Small slotted switches sense where a carriage is. Each needs a holder on the side of the axis's body; we use 2,000 a year of this hand.

The body has an upright wall above a level ledge. In the wall are two M3 threads, 44.5 mm apart and 14.5 mm above the ledge; call the first one zero. Seen facing the wall, the second is to its right. On one of the axes a holder of the other hand begins 4 mm past the second thread, so this one may reach no further. The switch is fixed by two M3 screws from above, level with the second thread, 6.5 and 13.5 mm out from the wall. Its underside must be 3.5 mm above the ledge, so that the carriage's flag passes through its slot. Its lead leaves toward the first thread, in a sleeve that ends 34.5 mm from the screws, and should be tied down beyond that.

The carriage's skirt passes 21 mm above the ledge. The switch weighs 4 g. Sheet parts get no press tools here.

With 4 g to carry, the holder only has to keep its shape when a fitter tugs the lead. A bent angle of 1.5 mm stainless 304 is enough, laser-cut so that it needs no tool.

One leg lies on the wall and ends 18 mm above the ledge, 3 mm under the passing skirt. The other is the shelf, 53 mm long and reaching 17.5 mm out, with its top at 3.5 mm. That leaves 2 mm beneath it, room for pressed-in M3 nuts 1.5 mm high, which would spare the sheet a thread.

But both nuts would stand only 4 mm from the shelf's end, and the outer one 4 mm from its long edge too. Such nuts need about 4.8 mm, or the sheet bulges and grips them poorly, and the next holder leaves no room to lengthen the shelf. So the switch's screws go into two M3 threads in the sheet itself, drilled 2.5 mm and tapped after bending. Their three turns are enough for a 4 g switch, and need no spanner below. The screws are 6 mm long: through the switch's 3 mm foot and the 1.5 mm sheet, they end 0.5 mm above the ledge.

Both wall holes are 3.4 mm. Near the first thread, two 2.5 mm holes, 9.4 mm apart, take a cable tie 1.8 mm wide over the lead, about 10 mm past its sleeve; the common 2.5 mm tie does not pass them. An open slot 4 mm wide runs in from that end between them.

CAD program (FreeCAD, mm):

```python
"""Sensor holder right. The wall is Y = 0 and the ledge Z = 0; X runs from the holder's end, so the first thread is at X = 4.5."""

import math
import FreeCAD as App
import Part
from FreeCAD import Vector

CLEARANCE = {2.5: 2.9, 3: 3.4, 4: 4.5, 5: 5.5, 6: 6.6}
HOLDER_L, HOLDER_W, HOLDER_T, HOLDER_Z, HOLDER_TOP, HOLDER_SCREW_Z, HOLDER_SCREW_X = 53, 17.5, 1.5, 2, 18, 14.5, (4.5, 49)
SENSOR_OUT = 10
SENSOR_X = 49
SENSOR_SCREW = 3.5
HOLDER_SLOT, TIE_HOLE = (11, 4), (4, 4.7, 2.5)


def cuboid(x0, x1, y0, y1, z0, z1):
    return Part.makeBox(abs(x1 - x0), abs(y1 - y0), abs(z1 - z0), Vector(min(x0, x1), min(y0, y1), min(z0, z1)))


def hole(d, depth, point, way=Vector(0, 0, -1)):
    """The room of one hole, running that way from the point."""
    return Part.makeCylinder(d / 2, depth, point, way)


def folded(thickness, radius):
    """The section of the bent sheet, with radius inside the bend."""
    outer = radius + thickness
    y, z = -outer, HOLDER_Z + outer  # centre of the bend

    def on_bend(r, angle):
        a = math.radians(angle)
        return Vector(0, y + r * math.cos(a), z + r * math.sin(a))

    wall_out, wall_in = Vector(0, 0, HOLDER_TOP), Vector(0, -thickness, HOLDER_TOP)
    shelf_low, shelf_high = Vector(0, -HOLDER_W, HOLDER_Z), Vector(0, -HOLDER_W, HOLDER_Z + thickness)
    edges = [
        Part.LineSegment(wall_out, on_bend(outer, 0)),
        Part.Arc(on_bend(outer, 0), on_bend(outer, -45), on_bend(outer, -90)),
        Part.LineSegment(on_bend(outer, -90), shelf_low),
        Part.LineSegment(shelf_low, shelf_high),
        Part.LineSegment(shelf_high, on_bend(radius, -90)),
        Part.Arc(on_bend(radius, -90), on_bend(radius, -45), on_bend(radius, 0)),
        Part.LineSegment(on_bend(radius, 0), wall_in),
        Part.LineSegment(wall_in, wall_out),
    ]
    return Part.Face(Part.Wire([e.toShape() for e in edges]))


t, shelf = HOLDER_T, HOLDER_Z + HOLDER_T
part = folded(t, t).extrude(Vector(HOLDER_L, 0, 0))

cuts = [cuboid(0, HOLDER_SLOT[0], -SENSOR_OUT - HOLDER_SLOT[1] / 2, -SENSOR_OUT + HOLDER_SLOT[1] / 2, 0, shelf)]
for side in (-1, 1):
    cuts.append(hole(TIE_HOLE[2], t, Vector(TIE_HOLE[0], side * TIE_HOLE[1] - SENSOR_OUT, shelf)))
for side in (-1, 1):
    cuts.append(hole(3, t, Vector(SENSOR_X, side * SENSOR_SCREW - SENSOR_OUT, shelf)))  # M3 threads, drawn at their full diameter: not laser-cut, but drilled 2.5 and tapped
for x in HOLDER_SCREW_X:
    cuts.append(hole(CLEARANCE[3], t, Vector(x, -t, HOLDER_SCREW_Z), Vector(0, 1, 0)))

result = part.cut(cuts).removeSplitter()
Part.show(result)
```
